An autopilot's inertial sensors must be shielded from a drone's propeller vibration, which starts at 51 Hz in the slowest hover. Design the tray between the autopilot and its four dampers.

All positions are from the middle of the dampers, x across and y rearward.

- Dampers stand at x ±23.5, y ±41 mm. Each has an M3 thread 3 mm deep in its top and a stiffness of 0.4 N/mm.
- The autopilot and its carrier weigh 60 g. The carrier is 38 x 56 mm and centred. Four M2.5 screws come from below, at x ±8 and y -4 and 12 mm.
- Leads rise through deck openings, 24 mm across and 12 mm long, centred at y -42 and 46 mm. They must stay free.
- The cover leaves 68 mm across, centred, and runs from y -49 to 62 mm inside.
- The sprung mass should stay near 75 g.
- One for each drone, 100 a year.

With four dampers of 0.4 N/mm and 75 g on them, the tray swings at √(1,600 / 0.075) / 2π = 23 Hz, under half the slowest propeller speed. The tray only has to be light, flat and stiff enough to move as one piece.

Phenolic laminate 2 mm thick weighs about 9 g in this shape, and it insulates the carrier's underside. It is routed from flat sheet.

The middle is 42 x 60 mm and supports the whole carrier. Four arms, 11 mm wide, reach out diagonally to the dampers. They leave both ends open between them, so the leads rise without rubbing on the tray. Overall it measures 58 x 93 mm and has room to swing under the cover.

Holes are 3.4 mm at the dampers and 2.9 mm for the autopilot. Through 2 mm of laminate, an M3 x 5 screw just fills the damper's 3 mm thread.

The part in CadQuery (millimetres):

```python
"""Autopilot tray. The origin lies 4 mm to the rear of the middle of the dampers, on the tray's underside."""

import math
import cadquery as cq

M3_CLEAR = 3.4
M25_CLEAR = 2.9
DAMPERS = [(x, y) for x in (-23.5, 23.5) for y in (-45, 37)]
TRAY_T = 2
PILOT_Y = -4
PILOT_SCREWS = [(x, y) for x in (-8, 8) for y in (-8, 8)]
MODULE_Y = 4

PILOT_HOLES = [(x, PILOT_Y + MODULE_Y + y) for x, y in PILOT_SCREWS]


def make_autopilot_tray():
    tray = (
        cq.Workplane("XY")
        .center(0, PILOT_Y)
        .rect(42, 60)
        .extrude(TRAY_T)
        .edges("|Z")
        .fillet(4)
    )
    for x, y in DAMPERS:
        dy = y - PILOT_Y
        arm = (
            cq.Workplane("XY")
            .center(x * 0.75, PILOT_Y + dy * 0.75)
            .slot2D(math.hypot(x, dy) * 0.5 + 11, 11, math.degrees(math.atan2(dy, x)))
            .extrude(TRAY_T)
        )
        tray = tray.union(arm)
    holes = (
        cq.Workplane("XY")
        .pushPoints(DAMPERS)
        .circle(M3_CLEAR / 2)
        .extrude(TRAY_T)
        .pushPoints(PILOT_HOLES)
        .circle(M25_CLEAR / 2)
        .extrude(TRAY_T)
    )
    return tray.cut(holes)


result = make_autopilot_tray()
```
